The foot closes the lower end of a prosthetic knee's oil damper, carries it on a 10 mm axle, and has to let strain gauges read the damper's force of up to 10.4 kN; 1,500 a year, in wet surroundings. Counted upward from the axle's centre, the damper's end face lies at 12.5, with an M26 x 1 thread, 6.6 deep, and a 26.4 mm mouth for an O-ring; inside, a spring of 15 mm outer diameter stands on the foot at 7.8, and a sprung piston may come down to 19.3 and must stop there. The axle runs in two flanged bushes, 12 mm outside and 9 long with 1 mm flanges, and the axle's fixings leave 41.0 mm between them; the foot must end up square to the damper.

To be read, the force has to bend something. The foot is a beam, 18 mm wide and 38.6 long, held by a bush at each end and loaded between them. The flat underside, 3 mm below the bore, stretches as it bends, and the gauges are bonded there. With the bushes' flanges it is 40.6 long, so 0.2 stays free on each side.

A threaded spigot screws into the damper. A thread stops at any angle, so a shim of about 0.5 mm is chosen on the 29 mm shoulder until the bore comes square. The relief under the thread takes the O-ring. A 15.5 mm pocket seats the spring at 7.8, which leaves 1.8 over the bore, and the spigot's rim at 19.3 stops the piston.

7075-T6 is strong and stretches three times as much as steel under the same stress, which helps the signal. The spigot is turned, then the beam is milled and bored.

The part in CadQuery (millimetres):

```python
"""Sensor foot. It bends between its two bushes, and the gauges under it read the damper's force"""

import cadquery as cq

BODY_BOTTOM = 12.5
BARREL = 29
FOOT_THREAD = 26
FOOT_HALF, FOOT_R, FOOT_SHOULDER, FOOT_TOP, FOOT_BORE, FOOT_CHAMFER = 19.3, 9, 10, 19.3, 12, 2.5
FOOT_SHIM, FOOT_STUD = 0.5, 6.3  # the shim is chosen so that the foot comes tight with its bore square to the damper
FOOT_SEAT = BODY_BOTTOM - FOOT_SHIM
FOOT_SPIGOT = [
    (0, FOOT_SHOULDER),
    (BARREL / 2, FOOT_SHOULDER),
    (BARREL / 2, FOOT_SEAT),
    (FOOT_THREAD / 2 - 0.7, FOOT_SEAT),
    (FOOT_THREAD / 2 - 0.7, FOOT_SEAT + 2.15),
    (FOOT_THREAD / 2, FOOT_SEAT + 2.15),
    (FOOT_THREAD / 2, FOOT_SEAT + FOOT_STUD - 0.7),
    (FOOT_THREAD / 2 - 0.7, FOOT_SEAT + FOOT_STUD),
    (FOOT_THREAD / 2 - 0.7, FOOT_TOP),
    (0, FOOT_TOP),
]
SPRING_SEAT, SPRING_POCKET = 7.8, 15.5

spigot = cq.Workplane("XZ").polyline(FOOT_SPIGOT).close().revolve(360, (0, 0, 0), (0, 1, 0))
pocket = cq.Workplane("XY", origin=(0, 0, SPRING_SEAT)).circle(SPRING_POCKET / 2).extrude(FOOT_TOP)

foot = (
    cq.Workplane("XY", origin=(0, 0, -FOOT_R))
    .box(2 * FOOT_R, 2 * FOOT_HALF, FOOT_R + FOOT_SHOULDER, centered=(True, True, False))
    .edges("|Y and <Z")
    .chamfer(FOOT_CHAMFER)
    .union(spigot)
    .cut(pocket)
)
for end in ("<Y", ">Y"):
    foot = foot.faces(end).workplane(origin=(0, 0, 0)).cskHole(FOOT_BORE, FOOT_BORE + 0.8, 90)

result = foot
```
